Where a 0.3 mm coated wire enters a tubular sensor, it arrives bent and slides in and out with every movement of a finger. This part guides it there.

With depth counted inward from the sensor's mouth:
- a steel tube, 2.0 mm outside and 1.6 mm inside, starts at 0.4 mm;
- a liner tube, 0.65 mm outside and 0.5 mm inside, starts at 1.0 mm, and the wire runs on in it without a step;
- the coil is wound against the part's inner face at 1.8 mm;
- the assembled sensor slides through a 2.05 mm bore, mouth first.

The wire presses sideways with up to 0.3 N and must never touch the steel's edge. If it is pulled out, a user threads it in again by hand. Liquid resin is later filled in behind the part and must not leak forward or into the liner. Yearly need: 500.

A bent wire rubbing at one spot wants a smooth, tough plastic, and three diameters that must run true want a lathe. So the bush is turned from PPSU, with spigot, socket and throat cut in one chucking.

The mouth is a 60° funnel, 1.2 mm wide, which catches the wire's tip when it is threaded in. It narrows to a 0.5 mm throat, equal to the liner's bore, so one mandrel can line up both during bonding.

Behind the throat a 0.7 mm socket takes the liner from 1.0 mm on. The play is 0.05 mm, so the liner can lie at most 0.025 mm off centre, and the bond keeps resin out of its bore.

The 1.57 mm spigot centres the bush in the steel tube and dams the resin. A collar, 2.0 mm across and 0.4 mm thick, covers the tube's end and still passes the 2.05 mm bore. Small chamfers at the inner end help both tubes on.

CAD program (CadQuery, mm):

```python
"""Entry bush. Its flared mouth leads the wire in. Its socket holds the liner on the throat's axis, and its spigot shuts the sheath before that is filled."""

import math
import cadquery as cq

SHEATH_D = 2
SHEATH_FROM = 0.4
BUSH_LONG, SPIGOT_D, SPIGOT_EDGE = 1.8, 1.57, 0.1  # 0.03 of play for the adhesive
SOCKET_D, SOCKET_FROM = 0.7, 1  # the liner is bonded into the bush, with 0.05 of play: so it lies within 0.025 of the throat's axis, and no resin gets to its bore
LINER_BORE = 0.5
BUSH_FLARE, THROAT_D, FLARE_ANGLE = 1.2, LINER_BORE, 60  # one mandrel runs through throat and liner
THROAT_AT = (BUSH_FLARE - THROAT_D) / 2 / math.tan(math.radians(FLARE_ANGLE / 2))


def turned(*outline):
    """A round piece from its half section, as (diameter, z)."""
    return (
        cq.Workplane("XZ")
        .polyline([(d / 2, z) for d, z in outline])
        .close()
        .revolve(360, (0, 0, 0), (0, 1, 0))
    )


result = turned(
    (BUSH_FLARE, 0),
    (SHEATH_D, 0),
    (SHEATH_D, SHEATH_FROM),
    (SPIGOT_D, SHEATH_FROM),
    (SPIGOT_D, BUSH_LONG - SPIGOT_EDGE),
    (SPIGOT_D - 2 * SPIGOT_EDGE, BUSH_LONG),
    (SOCKET_D + 2 * SPIGOT_EDGE, BUSH_LONG),
    (SOCKET_D, BUSH_LONG - SPIGOT_EDGE),
    (SOCKET_D, SOCKET_FROM),
    (THROAT_D, SOCKET_FROM),
    (THROAT_D, THROAT_AT),
)
```
